Design the rear shell of a robot's head, which carries a wig and two ear pods and comes off for service. Measure back from the vertical seam with the face half, and up from two lugs. The lugs face backward 50 mm behind the seam, 30 mm each side of the middle, with 2.4 mm pilot holes. The head surface under the wig is 134 mm wide, reaches 89 mm back and 141 mm up; its file is supplied. Each pod has an 11.8 mm peg with a flat 4.4 mm below its axis, which keeps the pod upright. The pegs point inward 8 mm behind the seam and 86 mm up, and end 51 mm from the middle. Pod and antenna weigh about 0.1 kg a side. A 52 × 56 mm servo board, centred 44 mm up, needs air. We make 20 a year.

Shell, screw posts and peg sockets are wanted in one piece with a free-form outside, so I print it in PA12 with a 2.5 mm wall. It starts 0.3 mm behind the seam and ends 12 mm below the lugs.

Two 9.8 mm posts reach inward to the lugs. Each is counterbored from outside to a 4 mm floor, so a short screw and a straight driver are enough.

The pods load the thin wall at its sides. Each peg therefore gets an 18 mm boss with a 12 mm bore, about 15 mm deep, and the flat is printed in the bore so that an antenna can only stand upright. A 3 mm rib runs from 24 mm below to about 28 mm above each socket's axis, where the crown curves in to meet it, and spreads the load into the wall.

Five slots, 4 × 40 mm, lie behind the servo board and let its heat out under the wig.

The part in CadQuery (millimetres):

```python
"""Skull cap. x = 0 is the middle, y runs back from the seam, and z is the height above the robot's floor: the lugs' holes lie at z = 1556."""

import math
import cadquery as cq

WALL = 2.5  # of the shell
FAR = 400  # beyond any piece
CLEARANCE = {2: 2.4, 2.2: 2.5, 2.5: 2.9, 2.9: 3.2, 3: 3.4, 4: 4.5, 5: 5.5, 8: 9}  # holes for screws
BOSS_FLOOR = 4  # under a shell screw's head
HEAD = ((1488, 11, -72, -50, 2, 0, -61), (1491, 22, -78, -22, 2, 0, -48), (1498, 33, -82, 12, (1.9, 2), 0, -32), (1510, 44, -83, 38, (1.9, 2.2), 0, -18), (1525, 52, -84, 55, (2, 2.3), 0, -8),
        (1545, 60, -84, 70, (2.3, 2.4), 0, -2), (1570, 65, -83, 81, (2.7, 2.4), 0, 0), (1595, 66, -82, 87, (2.9, 2.3), 0, 0), (1620, 67, -85, 89, (2.7, 2.2), 0, 0), (1645, 65, -82, 86, (2.4, 2.2), 0, 0),
        (1670, 55, -68, 74, 2.2, 0, 2), (1688, 38, -46, 54, 2, 0, 4), (1697, 18, -20, 28, 2, 0, 4))
LEVELS = 28
POINTS = 36
FACE_BACK_Y = 0
POD_AT = (79, 8, 1642)
POD_PEG = 12
POD_FLAT = 4.5
CAP_SCREW = 2.9
CAP_SCREWS = [(x, 1556) for x in (-30, 30)]
CHASSIS_BACK = 50


def even(rows, count):
    """Sections at even steps on curves that pass through the rows without overshoot."""
    rows = [(*r[:4], *(r[4] if isinstance(r[4], tuple) else (r[4], r[4])), *r[5:]) for r in rows]
    steps = [math.hypot(b[0] - a[0], max(abs(v - u) for u, v in zip(a[1:4], b[1:4]))) for a, b in zip(rows, rows[1:])]
    rates = [[(v - u) / h for u, v in zip(a, b)] for a, b, h in zip(rows, rows[1:], steps)]
    slopes = [rates[0], *([2 * p * q / (p + q) if p * q > 0 else 0 for p, q in zip(a, b)] for a, b in zip(rates, rates[1:])), rates[-1]]
    out = []
    for i in range(count):
        s, k = i * sum(steps) / (count - 1), 0
        while k < len(steps) - 1 and s > steps[k]:
            s, k = s - steps[k], k + 1
        t, h = s / steps[k], steps[k]
        out.append([(1 + 2 * t) * (1 - t) ** 2 * a + t * (1 - t) ** 2 * h * p + t * t * (3 - 2 * t) * b + t * t * (t - 1) * h * q for a, b, p, q in zip(rows[k], rows[k + 1], slopes[k], slopes[k + 1])])
    return out


def section(row):
    """Points round one section, from the back."""
    z, half, front, back, n_front, n_back, x, mid = row
    points = []
    for k in range(POINTS):
        t = math.pi * ((2 * k + 1) / POINTS - 1)
        across, ahead = math.sin(t), math.cos(t)
        n, depth = (n_front, mid - front) if ahead > 0 else (n_back, back - mid)
        r = (abs(across) ** n + abs(ahead) ** n) ** (-1 / n)
        points.append(cq.Vector(x + half * r * across, mid - depth * r * ahead, z))
    return points


def contours(rows):
    """Each section of the form: its points, their level normals, and how far the surface leans out at each."""
    rings, found = [section(row) for row in even(rows, LEVELS)], []
    for i, ring in enumerate(rings):
        below, above = rings[max(i - 1, 0)], rings[min(i + 1, len(rings) - 1)]
        normals = [(ring[(k + 1) % len(ring)] - ring[k - 1]).cross(cq.Vector(0, 0, 1)).normalized() for k in range(len(ring))]
        found.append((ring, normals, [(a - b).dot(n) / (a.z - b.z) for a, b, n in zip(above, below, normals)]))
    return found


def hull(rows, grow=0):
    """The form as a solid, grown square to its surface."""
    wires = []
    for ring, normals, slopes in contours(rows):
        mean = sum(slopes) / len(slopes)
        lift = -grow * mean / math.hypot(1, mean)
        points = [p + n * (grow * math.hypot(1, s) + s * lift) + cq.Vector(0, 0, lift) for p, n, s in zip(ring, normals, slopes)]
        edge = cq.Edge.makeSpline(points, periodic=True, parameters=list(range(len(points) + 1)))
        wires.append(cq.Wire.assembleEdges([edge]))
    return cq.Workplane(obj=cq.Solid.makeLoft(wires))


def screw_rods(y, d):
    """Rods on the cap's screws, from y out through the back."""
    return cq.Workplane("XZ", origin=(0, y, 0)).pushPoints(CAP_SCREWS).circle(d / 2).extrude(-FAR)


def pod_peg(d):
    return cq.Workplane("YZ", origin=(50, POD_AT[1], POD_AT[2])).circle(d / 2).extrude(70).mirror("YZ", union=True)


# brace the pods' sockets
ribs = (
    cq.Workplane("XY")
    .box(FAR - 52, 3, 64, centered=(False, True, False))
    .translate((52, POD_AT[1], POD_AT[2] - 24))
    .mirror("YZ", union=True)
)
bosses = screw_rods(CHASSIS_BACK, 2 * CAP_SCREW + 4).union(pod_peg(POD_PEG + 6)).union(ribs)

# The wall between two offsets of the head, with bosses on its inside
zone = cq.Workplane("XY").box(2 * FAR, FAR, FAR, centered=(True, False, False)).translate((0, FACE_BACK_Y + 0.3, 1544))
cap = hull(HEAD).intersect(zone).cut(hull(HEAD, -WALL).cut(bosses))

# Screw holes, and the counterbores that the driver goes down
cap = cap.cut(screw_rods(CHASSIS_BACK - 1, CLEARANCE[CAP_SCREW]))
cap = cap.cut(screw_rods(CHASSIS_BACK + BOSS_FLOOR, 1.75 * CAP_SCREW + 1))

above_flat = cq.Workplane("XY").box(2 * FAR, 2 * FAR, FAR, centered=(True, True, False)).translate((0, 0, POD_AT[2] - POD_FLAT))
cap = cap.cut(pod_peg(POD_PEG).intersect(above_flat))

vents = cq.Workplane("XZ", origin=(0, 60, 1605)).rarray(8, 1, 5, 1).rect(4, 40).extrude(-FAR)
result = cap.cut(vents)
```
